This is the middle ring of a pipette's three-digit volume counter: it moves on by one digit for each 10 µL and, once a turn, passes a carry to the ring below. It turns on a fixed post that tapers from 9.8 to 9.6 mm across, in a 7.4 mm space between the hubs of its two neighbours; two 8-tooth pinions of 0.7 module share an axle 9.8 mm from the post's axis, and measured up from the lower hub, the one that drives this ring starts at 6.3 mm, while the one it drives has all its teeth up to 1.25 mm and every second tooth up to 2.25 mm. Each carry moves a pinion by two teeth, and between carries the lower pinion must stay locked. The bore around it is 16.6 mm across its flats, the only load is the counter's friction, and 20,000 a year must survive steam at 121 °C.

A digit is a tenth of a turn, and each carry brings two pinion teeth, so the driven gear has 20 teeth. It is 1 mm thick and sits above the drum, where it overlaps the upper pinion by 0.9 mm.

Under the drum are two teeth that pass the carry on, and a 0.9 mm thick locking rim. The lower pinion's long teeth ride on this rim and can't turn until a gap in it comes round with the two teeth.

The hub stands 0.1 mm above the gear, so the ring above rubs on a smooth 12 mm face and not on teeth. Overall the ring is 7.2 mm high, which leaves 0.2 mm of end play in its space. The bore follows the post's taper with 0.06 mm of play a side.

Such small gaps need a plastic that shrinks evenly and keeps its size in steam, which PPSU does. The 15.8 mm drum has ten ticks, still without numerals.

The model, in CadQuery:

```python
"""Tens ring.

Heights run up from the drum's underside, which lies 2.4 mm above the lower hub when the end play is shared evenly.
"""

from math import acos, cos, pi, radians, sin, tan
import cadquery as cq

DRAFT = 0.6
COUNTER_Z = 125.4
RING_PITCH = 7.3
DRUM_R = 7.9
DRUM_H = 3.8
CARRY_H = 2.3
LOCK_RIM_H = 0.9
UNITS_Z = COUNTER_Z + 2 * RING_PITCH
POST_R, POST_TOP, RING_PLAY, HUB_TOP = 4.95, UNITS_Z + 2.4, 0.06, RING_PITCH - CARRY_H - 0.1
COUNTER_MODULE = 0.7
RING_TEETH = 20
RING_TIP = 7.5


def turned(*points):
    """A solid of revolution through (radius, height) points."""
    return cq.Workplane("XZ").polyline(points).close().revolve(360, (0, 0, 0), (0, 1, 0))


def gear(module, teeth, tip, thickness, only=None):
    """Involute teeth, the first on +x, each thinned by a tenth of the module."""
    pitch_r, pressure = module * teeth / 2, radians(20)
    base, root = pitch_r * cos(pressure), pitch_r - 1.25 * module

    def flank(r, side=1):
        roll = acos(min(1, base / r))
        angle = (pi / 2 - 0.1) / teeth + tan(pressure) - pressure - tan(roll) + roll
        return r * cos(angle), side * r * sin(angle)

    middle = (base + tip) / 2
    tooth = (
        cq.Workplane("XY")
        .moveTo(0, 0)
        .lineTo(*flank(base, -1))
        .threePointArc(flank(middle, -1), flank(tip, -1))
        .lineTo(*flank(tip))
        .threePointArc(flank(middle), flank(base))
        .close()
        .extrude(thickness)
    )
    wheel = cq.Workplane("XY").circle(root).extrude(thickness)
    for k in only or range(teeth):
        wheel = wheel.union(tooth.rotate((0, 0, 0), (0, 0, 1), 360 * k / teeth))
    return wheel


def post(z0, z1, play=0):
    """The drafted post that the rings turn on, between two heights above its foot."""
    return turned((0, z0), *[(POST_R + play - z * tan(radians(DRAFT)), z) for z in (z0, z1)], (0, z1))


place = 1
height = DRUM_H
ticks = 10

half_tooth = 180 / RING_TEETH

# Drum with its tick marks
ring = turned((0, 0), (DRUM_R, 0), (DRUM_R - 0.07, height), (0, height))
marks = (
    cq.Workplane("XY", origin=(0, 0, height))
    .polarArray(DRUM_R, 90, 360, ticks)
    .rect(0.5, 0.3)
    .extrude(-1.5)
)
ring = ring.cut(marks)

# Driven gear and hub on top
driven = (
    gear(COUNTER_MODULE, RING_TEETH, RING_TIP, 1)
    .rotate((0, 0, 0), (0, 0, 1), half_tooth)
    .translate((0, 0, height))
)
hub = cq.Workplane("XY", origin=(0, 0, height)).circle(6).extrude(HUB_TOP - height)
ring = ring.union(driven).union(hub)

# Locking rim, open at the pair of carry teeth
notch = (
    cq.Workplane("XY")
    .transformed(rotate=(0, 0, 180 + 2 * half_tooth))
    .center(RING_TIP, 0)
    .rect(4, 2.1)
    .extrude(-LOCK_RIM_H)
)
rim = cq.Workplane("XY").circle(RING_TIP - 0.03).extrude(-LOCK_RIM_H).cut(notch)
pair = gear(COUNTER_MODULE, RING_TEETH, RING_TIP, -CARRY_H, (10, 11)).rotate(
    (0, 0, 0), (0, 0, 1), half_tooth
)
ring = ring.union(rim.union(pair))

# Drafted bore
bore = post(0, POST_TOP - COUNTER_Z, RING_PLAY).translate((0, 0, -place * RING_PITCH))
result = ring.cut(bore)
```
